Cover the electronics at the rear of a large robot joint. Datum: the joint's axis, z from its output face; angles from the side branch of the housing.

The housing is a tube, 204 mm outside and 190 inside, cut off by a plane that tilts 26° and crosses the axis at z 156; its rim is highest over the branch. Below z 130 the bore narrows to a ledge of 164 mm, which the plane cuts on the low side. A foam gasket, 2 mm thick, lies on the rim and should be squeezed to 1.3. Three M4 posts end at z 213.6, on a 125 mm circle at 60, 180 and 300°. They stand on a circuit board, so a knock from a carton must not bend them. Cables rise to z 218.

The board switches up to 100 A at 48 V. The hall is dusty, people work alongside, and fitters take the cover off for service. We need 300 a year.

Dome, screw wells and stiff ribs in one piece call for a moulding, and 300 a year carry a simple open-and-shut tool. The board beneath can burn, so the material is ABS of class V0. The wall is 2.5 mm with 1° of draft, and the top stands at z 224, clear of the cables.

Three wells reach down to washers on the posts, so the M4 heads lie about 2 mm below the surface and nothing catches on them. The posts set the height: the slanted edge stops 1.3 mm above the rim, and the foam can't be over-squeezed.

Against knocks, six ribs reach 6 mm into the housing's bore, four of them with 0.5 mm of play. Toward the branch or sideways, a knock can move the cap about 0.7 mm at most before the housing takes it. The ledge leaves no room for ribs on the low side, and the nearest stand at 111° either way. With 0.5 mm of play these two would let the cap move about 1.6 mm away from the branch, so they have 0.2 mm, which brings that down to about 0.7. They are cut to that in the tool last, once the first caps have been tried in housings.

The screws must leave the cap more room than the ribs do. Holes of 4.5 mm would give only 0.25 mm, and a hard knock from any side would bend the posts before the ribs help. Holes of 6 mm give 1 mm each way. Each hole takes a 9 mm washer above and below, in a well 11.5 mm wide. The washers are nylon, so one that drops on the board can't short it. The wells end 0.8 mm above the posts to make room for the lower washer, so the foam keeps its 1.3 mm.

The M4 x 10 screws are turned only until the cap sits on its lower washers. Little more than the foam then presses it against the upper ones, and it slides until the ribs meet the bore. Tightened to 0.5 N m, each screw would clamp the cap with about 600 N. At a friction of 0.2 on both faces, a post would have to take about 240 N before the cap slid, which could bend it. A nylon patch on the thread keeps the screws from working loose, because threadlocker can crack ABS.

The ribs are 1.3 mm thick at the tip, about half the wall, but their draft thickens the four long ones to 2.7 to 2.9 mm under the dome. That is more than the wall, so sink marks will show there; a grained surface in the tool makes them less visible. A shallow recess, 100 mm across, marks the top.

The model, in CadQuery:

```python
"""Cap L."""

import math
import cadquery as cq

RIVET_NUTS = {5: (7, 10, 1.3, 13), 8: (11, 12, 0, 17)}
FOAM_T = 2
FOAM_ROOM = RIVET_NUTS[5][2]
CAP_WALL, CAP_DRAFT, BOARD_T = 2.5, 1, 1.6
RIB_ANGLES, RIB_W, RIB_T, RIB_DRAFT, RIB_PLAY, RIB_TIP = (35, 95), 8, 1.3, 0.55, 0.5, 6
LOW_RIB_PLAY = 0.2  # the two ribs nearest the low side alone stop a knock away from the branch, and meet it at a slant


class Sizes(dict):
    """Sizes that are read by name, as in j.wall."""

    def __getattr__(self, name):
        return self[name]


BIG = Sizes(turns=7, flange=8, brake=(92, 20), post_r=62.5, post_m=4)
SPIGOT = 2
SHIELD_T = 10


def joint_size(**sizes):
    """A joint along its axis: z = 0 is the housing's face, the output lies below it and the cap above."""
    j = Sizes(**sizes)
    m = j.motor
    teeth_end = j.teeth_z + j.teeth_w
    flange_z = teeth_end + SPIGOT
    land_z = flange_z + m.flange
    stack_z = land_z + m.turns + 1
    shield_z = stack_z + j.stack + m.turns + 3
    brake_z = shield_z + SHIELD_T
    board_z = brake_z + m.brake[1] + 10
    j["boss_z"] = board_z + BOARD_T + j.cap_post
    j["rim_z"] = j.length - j.crown[1] - FOAM_T - j.d / 2 * math.tan(math.radians(j.slant))
    return j


LARGE = joint_size(
    motor=BIG, d=204, wall=7, length=224, crown=(31, 16), slant=26, dimple=50,
    teeth_z=69, teeth_w=25, stack=35, cap_post=15, low_rib=111)
WASHER_D, WASHER_T, SCREW_PLAY = 9, 0.8, 1  # nylon washers above and below each well's floor, and how far the cap can slide about its screws


def polar(r, angle, z=0):
    return cq.Vector(r * math.cos(math.radians(angle)), r * math.sin(math.radians(angle)), z)


def rim_plane(j):
    """The slanted face on which the cap sits; it is highest over the branch."""
    slope = math.tan(math.radians(j.slant))
    return cq.Plane(origin=(0, 0, j.rim_z), xDir=(1, 0, slope), normal=(-slope, 0, 1))


def cap_dome(j, wall=0):
    """The cap's outside, or the room in it, before the slanted rim is cut."""
    (across, high), draft = j.crown, math.tan(math.radians(CAP_DRAFT))
    low = j.rim_z - j.d / 2 * math.tan(math.radians(j.slant)) - 10
    r_low, top, waist = j.d / 2 + 0.4 - wall, j.length - wall, j.length - high
    r = r_low - (waist - low) * draft
    return (
        cq.Workplane("XZ")
        .moveTo(0, low)
        .lineTo(r_low, low)
        .lineTo(r, waist)
        .ellipseArc(across - wall, high - wall, 0, 90)
        .lineTo(j.dimple + 2, top)
        .lineTo(j.dimple, top - 1.5)
        .lineTo(0, top - 1.5)
        .close()
        .revolve(360, (0, 0, 0), (0, 1, 0))
    )


def post_points(j):
    return [polar(j.motor.post_r, angle) for angle in (60, 180, 300)]


def cap_bosses(j):
    """The three screw wells: their walls inside the cap, and their holes, which let the cap slide until its ribs meet the housing."""
    low, hole_r = j.boss_z + WASHER_T, j.motor.post_m / 2 + SCREW_PLAY
    floor, well, top = low + CAP_WALL, WASHER_D / 2 + SCREW_PLAY + 0.25, j.length + 1
    flare = (top - floor) * math.tan(math.radians(1))
    boss = [(0, low), (well + 2, low), (well + 2 + flare, j.length - 1.8), (0, j.length - 1.8)]
    hole = [(0, low - 1), (hole_r, low - 1), (hole_r, floor), (well, floor), (well + flare, top), (0, top)]
    boss, hole = [
        cq.Workplane("XZ").polyline(outline).close().revolve(360, (0, 0, 0), (0, 1, 0))
        for outline in (boss, hole)
    ]
    return [[tool.translate(p) for p in post_points(j)] for tool in (boss, hole)]


def cap_ribs(j):
    """Their tips reach into the housing's bore, so that a knock on the cap doesn't load the posts."""
    r, slope, ribs = j.d / 2, math.tan(math.radians(j.slant)), []
    room = cap_dome(j, 1).rotate((0, 0, 0), (0, 0, 1), 180)
    for angle in (s * a for a in (*RIB_ANGLES, j.low_rib) for s in (1, -1)):
        bore = r - j.wall - (LOW_RIB_PLAY if abs(angle) == j.low_rib else RIB_PLAY)
        rim = [j.rim_z + polar(radius, angle).x * slope for radius in (bore, r)]
        low, heel = rim[0] - RIB_TIP, max(rim) + FOAM_T + 1
        half, flare = RIB_T / 2, (j.length - low) * math.tan(math.radians(RIB_DRAFT))
        taper = (
            cq.Workplane("YZ")
            .polyline([(-half, low), (half, low), (half + flare, j.length), (-half - flare, j.length)])
            .close()
            .extrude(r)
        )
        rib = (
            cq.Workplane("XZ")
            .polyline([(bore - RIB_W, low), (bore - 0.2, low), (bore, heel), (r, heel), (r, j.length), (bore - RIB_W - flare, j.length)])
            .close()
            .extrude(2, both=True)
            .edges(cq.selectors.NearestToPointSelector((bore - 0.2, 0, low)))
            .chamfer(1.5)
            .intersect(taper)
            .intersect(room)
        )
        ribs.append(rib.rotate((0, 0, 0), (0, 0, 1), angle))
    return ribs


j = LARGE

(bosses, holes), ribs = cap_bosses(j), cap_ribs(j)
cover = cap_dome(j).cut(cap_dome(j, CAP_WALL))
for boss in bosses:
    cover = cover.union(boss)
for hole in holes:
    cover = cover.cut(hole)

below_rim = cq.Workplane(rim_plane(j)).workplane(offset=FOAM_ROOM).rect(500, 500).extrude(-250)
cover = cover.cut(below_rim)
for rib in ribs:
    cover = cover.union(rib)

result = cover
```
